At each end of a robot's 25 kN gas spring, an eye swivels on a pin that stands out from an iron casting on one side only. Taking the casting's machined face as zero, a 50 mm bore goes 52 mm in; outside, the eye reaches from 3.15 to 71.15 mm, but its bore ends at 62.15 mm, at the floor of a recess 76 mm wide. It carries two drawn-cup needle bearings for a 50 mm shaft, without inner rings, at 8 to 33 and 36 to 61 mm. The eye's bore is 58 mm and it needs about 0.15 mm of play at each side; a 72 mm disc with an M8 screw, in that recess, will hold it on from outside. The spring pushes with 25 kN when extended. With the robot's arm at its furthest lean it is 169 mm shorter, its gas shrinks from 3.7 to 2.7 litres, and it pushes with about 35 kN. The joint is greased and sealed, and 2,000 pins are used a year.

The load acts along the spring's axis, in the middle of the eye's width, 37.2 mm from the casting. With the spring pushed in, that makes 35,000 × 0.0372 = 1,300 N m at the root, and 106 MPa in a 50 mm pin, so the bearings' own diameter is strong enough.

The needles run directly on the pin. It is therefore turned from 16MnCr5, case-hardened to 60 HRC and ground to 49.97 mm where they roll. The other end is ground to 50.06 mm and pressed 50 mm deep into the casting.

Between the two, a collar of 66 mm, 3 mm thick, stops the pin on the casting's face. It overlaps the eye's 58 mm bore by 4 mm all round and so guides the eye sideways. The outer end lies at 62.3 mm, just past the end of the eye's bore, so the disc clamps on the pin and leaves the play free. An M8 thread, 17 mm deep, takes its screw. Both ends are tapered for entry.

The model, in OpenSCAD:

```openscad
// Pivot pin.

$fn = 180;

PIN_D = 50;
PIN_SUNK = 50;
PIN_COLLAR = 3;
COLLAR_D = 66;
EYE_W = 68;
EYE_RECESS = 9;
EYE_PLAY = 0.15;
PIN_END = PIN_COLLAR + EYE_W - EYE_RECESS + 2 * EYE_PLAY;

END_R = 24;
CHAMFER_H = 2;
SUNK_R = PIN_D / 2 + 0.03;
EYE_R = PIN_D / 2 - 0.015;

// end screw, M8
SCREW_D = 8;
SCREW_PITCH = 1.25;
SCREW_DRILL = 6.8;
SCREW_DEPTH = 17;
DRILL_POINT = 140;

eps = 0.01;

PIVOT_PIN = [
    [0, -PIN_SUNK],
    [END_R, -PIN_SUNK],
    [SUNK_R, CHAMFER_H - PIN_SUNK],
    [SUNK_R, 0],
    [COLLAR_D / 2, 0],
    [COLLAR_D / 2, PIN_COLLAR],
    [EYE_R, PIN_COLLAR],
    [EYE_R, PIN_END - CHAMFER_H],
    [END_R, PIN_END],
    [0, PIN_END]
];

// A tapped blind hole from z = 0 down, with the drill's run-out and point.
module tapped(d, pitch, drill, depth) {
    core = drill / 2;
    drilled = depth + 3 * pitch;
    point = core / tan(DRILL_POINT / 2);
    rotate_extrude()
        polygon([
            [0, eps],
            [d / 2, eps],
            [d / 2, -depth],
            [core, -depth],
            [core, -drilled],
            [0, -drilled - point]
        ]);
}

difference() {
    rotate_extrude()
        polygon(PIVOT_PIN);
    translate([0, 0, PIN_END])
        tapped(SCREW_D, SCREW_PITCH, SCREW_DRILL, SCREW_DEPTH);
}
```
